A robot vacuum's side brush turns at 130 rpm and sweeps with three bristle tufts, 120 degrees apart. This part joins the tufts to a nylon hub. The hub is 17 mm across, from 5 to 10 mm above the floor, with six keys 2 mm wide and 2.8 high that stand 1 mm proud. Each tuft's root is 3 mm wide and 2.4 high, and lies between radii of 15.2 and 32 mm; its bristles reach 83 mm. The robot's belly is 11 mm above the floor. The brush meets walls, chair legs and rug edges, and a jam can bring 0.3 N m. Production takes 40,000 a year.

The arms have to yield at a wall and spring back, so I mould them in TPE directly over the hub. The soft material fills round the six keys. At 0.3 N m each key takes about 5.6 N on 2.8 mm², or 2 MPa, so the joint doesn't rely on adhesion alone.

A collar 22 mm across joins three arms that reach to 32 mm radius. Each arm is about 5 to 5.5 mm wide and has a channel 3.1 mm wide, open below, into which a tuft is glued. The channel's side walls are about 1 mm and its roof 1 mm. The glued tuft stiffens that stretch, so the arm folds mainly at its neck, the 4 mm of solid TPE between collar and channel.

The top slopes down by 5 degrees toward the tip, which points the tuft at the floor. The highest point is 9.8 mm, leaving 1.2 under the belly. The open channels let the mould's core form them without slides.

The model, in CadQuery:

```python
"""Brush arms. Soft, so that they fold back at a wall or a rug's edge."""

import math
import cadquery as cq

BRUSH_HUB_Z, BRUSH_HUB_TOP, BRUSH_HUB_R, SLEEVE_R, SLEEVE_SLOPE = 5, 10, 8.5, 32, 5


def sin(a):
    return math.sin(math.radians(a))


def sleeve_top(r):
    return BRUSH_HUB_TOP - 0.3 - (r - 9) * sin(SLEEVE_SLOPE)


r = BRUSH_HUB_R

keys = (  # keys for the arms
    cq.Workplane("XY", origin=(0, 0, BRUSH_HUB_Z))
    .polarArray(r, 30, 360, 6)
    .rect(2, 2)
    .extrude(2.8)
)

arm = (  # a channel, open below, that holds one tuft
    cq.Workplane("XZ")
    .polyline([
        (r + 1, BRUSH_HUB_Z),
        (r + 3, BRUSH_HUB_Z),
        (SLEEVE_R, BRUSH_HUB_Z - 0.5),
        (SLEEVE_R - 0.2, sleeve_top(SLEEVE_R)),
        (r + 1, sleeve_top(r + 1)),
    ])
    .close()
    .extrude(3, both=True)
)
flanks = (
    cq.Workplane("XY", origin=((r + SLEEVE_R + 1) / 2, 0, BRUSH_HUB_Z - 1.2))
    .rect(SLEEVE_R + 1 - r, 5.6)
    .extrude(BRUSH_HUB_TOP - BRUSH_HUB_Z + 1.2, taper=3)
)
channel = (
    cq.Workplane("XZ")
    .polyline([
        (15, 0),
        (SLEEVE_R + 1, 0),
        (SLEEVE_R + 1, sleeve_top(SLEEVE_R + 1) - 1),
        (15, sleeve_top(15) - 1),
    ])
    .close()
    .extrude(1.55, both=True)
)
arm = arm.intersect(flanks).cut(channel)

top = BRUSH_HUB_TOP - 0.2
bore_top = r - 0.1 * (top - BRUSH_HUB_Z) / (BRUSH_HUB_TOP - BRUSH_HUB_Z)
arms = (
    cq.Workplane("XZ")
    .polyline([(r, BRUSH_HUB_Z), (r + 2.5, BRUSH_HUB_Z), (r + 2.3, top), (bore_top, top)])
    .close()
    .revolve(360, (0, 0, 0), (0, 1, 0))
    .faces(">Z")
    .edges(cq.selectors.RadiusNthSelector(-1))
    .fillet(0.6)
)
for angle in (0, 120, 240):
    arms = arms.union(arm.rotate((0, 0, 0), (0, 0, 1), angle))

result = arms.cut(keys)
```
